Each broad side of a micro servo's case needs a printed marking that also bridges the two seams between its three mouldings, 4.3 and 10.4 mm above the underside. The side is 13.5 mm long with corners rounded to 1.1 mm, its foot is rounded over the lowest 0.25 mm, and a ledge cuts into it from 14.5 mm up; the case is 6.2 mm wide and must still pass a 6.4 mm opening with both sides marked. Use is indoors and dry, and 600,000 are needed a year.

Only 0.1 mm a side is free in the opening, so the marking is a self-adhesive polyester film 0.05 mm thick, which uses half of it.

At 10.3 mm long it stays on the flat between the rounded corners, which is 11.3 mm. At 12.3 mm high it crosses both seams and still fits between the foot's rounding and the ledge, with over 1 mm to spare in all.

Corners of 1.1 mm radius give an edge no sharp point to lift from. The outline is a single closed cut, which a steel-rule die makes from printed film, and the same label serves both sides.

CAD program (CadQuery, mm):

```python
"""Label, drawn flat with its height along Y. The origin is the middle of its adhesive face, which goes 7.7 mm above the case's underside, midway along the side."""

import cadquery as cq

LABEL_WIDE = 10.3
LABEL_HIGH = 12.3
LABEL_R = 1.1
LABEL_THICK = 0.05

result = (
    cq.Workplane("XY")
    .rect(LABEL_WIDE, LABEL_HIGH)
    .extrude(LABEL_THICK)
    .edges("|Z")
    .fillet(LABEL_R)
)
```
